We need a wheel centre for a toy tank's track, 120,000 a year, that looks like a spoked road wheel from outside.

Measure outward from its inner end. The axle is 2 mm steel wire, 2.05 mm over its knurl, and its end must come to rest at 11 mm. A soft tyre is stretched on. Its bore is 31.3 mm across at the inner end, narrows by 1 degree a side, and should be stretched by about 2%. At 13.5 mm the tyre turns in over the wheel's end, and leaves an opening 23.6 mm across that runs out to 15 mm.

The track loads the wheel with up to 25 N at 7.5 mm. A stalled motor can put 36 N mm through one wheel. The child pushes the wheel on to the axle by hand, without glue. The toy is used indoors.

I mould it in polypropylene, which is tough and lets the axle's grip yield without cracking. It is a hollow cup, open at the inner end, so one core forms the hollow and the bore, and the windows between the six spokes open along the pull.

The barrel is 32 mm across with a 1.2 mm wall, which stretches the tyre by 2%. A lip fills the tyre's opening. The spoked disc is 1.4 mm thick and crowned, and three ribs behind it tie the 5 mm boss to the barrel.

A wide mouth leads the axle in over the first 3 mm. Three crush ribs then grip it from 3 to 11 mm, so the track's load at 7.5 mm falls within the grip and hardly tilts the wheel. I expect 70 N to push it on and 70 N mm of hold, about twice the stalled torque. Both need a test.

CAD program (build123d, mm):

```python
"""Hub."""

import math
from build123d import *

DRAFT = 1  # degrees, on moulded walls
SEAT = (Align.CENTER, Align.CENTER, Align.MIN)
ROD_D = 2
AXLE_L = 90
RUN_D = 2.2
GRIP_D, GRIP_RIBS, GRIP_RIB_W = 1.9, 3, 0.5
WHEEL_Y, WHEEL_W = 34, 15
BARREL_R, BARREL_L, HUB_WALL = 16, 13.5, 1.2
LIP_R, LIP_W = 11.8, 0.9
DISC_Z, DISC_T, DISC_CROWN = 10.4, 1.4, 1
SPOKES, SPOKE_W, WINDOW_R = 6, 5.4, (6.4, 9.9)
BOSS_D, MOUTH_D, MOUTH_L = 5, 2.4, 3
HUB_GRIP = AXLE_L / 2 - WHEEL_Y - MOUTH_L
HUB_RIBS, HUB_RIB_T, HUB_RIB_Z = 3, 1, 3
FLUTE_R, FLUTE_L, FLUTE_W, CAP_R, NUT_R = 7.2, 4.4, 1.4, 2.2, 5


def grip_bore(length):
    """A drafted bore from z = 0 that clears the axle, but for its crush ribs."""
    with BuildPart() as bore:
        Cone(RUN_D / 2 + lean(length) / 2, RUN_D / 2, length, align=SEAT)
        with PolarLocations(GRIP_D / 2, GRIP_RIBS):
            Box(ROD_D, GRIP_RIB_W, length, align=(Align.MIN, Align.CENTER, Align.MIN), mode=Mode.SUBTRACT)
    return bore.part


def lean(depth):
    """What a drafted wall gives over that depth."""
    return depth * math.tan(math.radians(DRAFT))


def hub_room():
    """The hollow behind the spokes."""
    inside, step, dish = BARREL_R - HUB_WALL, BARREL_L - HUB_WALL, LIP_R - LIP_W + 0.6
    with BuildPart() as room:
        with BuildSketch(Plane.XZ) as section:
            Polygon((0, 0), (inside, 0), (inside - lean(step), step), (dish + 0.4, step), (dish, DISC_Z),
                    (WINDOW_R[0], DISC_Z), (BOSS_D / 2, DISC_Z + DISC_CROWN), (0, DISC_Z + DISC_CROWN), align=None)
            fillet(section.vertices().group_by(Axis.Y)[-1], 0.7)
        revolve()
    return room.part


face, crown, dish = DISC_Z + DISC_T, DISC_Z + DISC_T + DISC_CROWN, LIP_R - LIP_W
with BuildPart() as hub:
    with BuildSketch(Plane.XZ) as section:
        Polygon((0, 0), (BARREL_R, 0), (BARREL_R - lean(BARREL_L), BARREL_L), (LIP_R, BARREL_L), (LIP_R - 0.1, WHEEL_W), (dish, WHEEL_W),
                (dish - 0.7, face), (WINDOW_R[0], face), (NUT_R - 1, crown), (CAP_R, crown), (CAP_R - 0.4, crown + 0.5), (0, crown + 0.5), align=None)
        fillet(section.vertices().sort_by_distance((BARREL_R, BARREL_L, 0))[0], 1.8)
    revolve()
    add(hub_room(), mode=Mode.SUBTRACT)
    Cone(BOSS_D / 2 - lean(face), BOSS_D / 2, face, align=SEAT)
    with BuildPart():  # ribs, behind every other spoke
        with BuildSketch(Plane.XY.offset(BARREL_L)):
            with PolarLocations(BOSS_D / 4, HUB_RIBS, 180 / SPOKES):
                Rectangle(BARREL_R, HUB_RIB_T + lean(BARREL_L), align=(Align.MIN, Align.CENTER))
        extrude(amount=HUB_RIB_Z - BARREL_L, taper=0.6 * DRAFT)
        add(hub_room(), mode=Mode.INTERSECT)
    with BuildSketch(Plane.XY.offset(DISC_Z)):  # windows between the spokes
        half = [r * math.tan(math.pi / SPOKES) - SPOKE_W / 2 / math.cos(math.pi / SPOKES) for r in (WINDOW_R[0], WINDOW_R[1] - 0.3)]
        with PolarLocations(0, SPOKES):
            Polygon((WINDOW_R[0] + 0.1, -half[0]), (WINDOW_R[1] - 0.3, -half[1]), (WINDOW_R[1], 0), (WINDOW_R[1] - 0.3, half[1]), (WINDOW_R[0] + 0.1, half[0]), align=None)
    extrude(amount=DISC_T, mode=Mode.SUBTRACT)
    with BuildSketch(Plane.XY.offset(face - 0.4)):  # a flute in each spoke
        with PolarLocations(FLUTE_R, SPOKES, 180 / SPOKES):
            SlotOverall(FLUTE_L, FLUTE_W)
    extrude(amount=2, mode=Mode.SUBTRACT)
    with Locations((0, 0, face)):  # mock wheel nuts
        with PolarLocations(NUT_R, SPOKES):
            Cone(0.7, 0.55, DISC_CROWN + 0.2, align=SEAT)
    add(grip_bore(MOUTH_L + HUB_GRIP), mode=Mode.SUBTRACT)  # the axle bottoms here
    with BuildSketch(Plane.XZ):  # a wide mouth leads the axle in
        Polygon((0, 0), (MOUTH_D / 2 + lean(MOUTH_L), 0), (MOUTH_D / 2, MOUTH_L - 0.4), (GRIP_D / 2, MOUTH_L), (0, MOUTH_L), align=None)
    revolve(mode=Mode.SUBTRACT)

result = hub.part
```
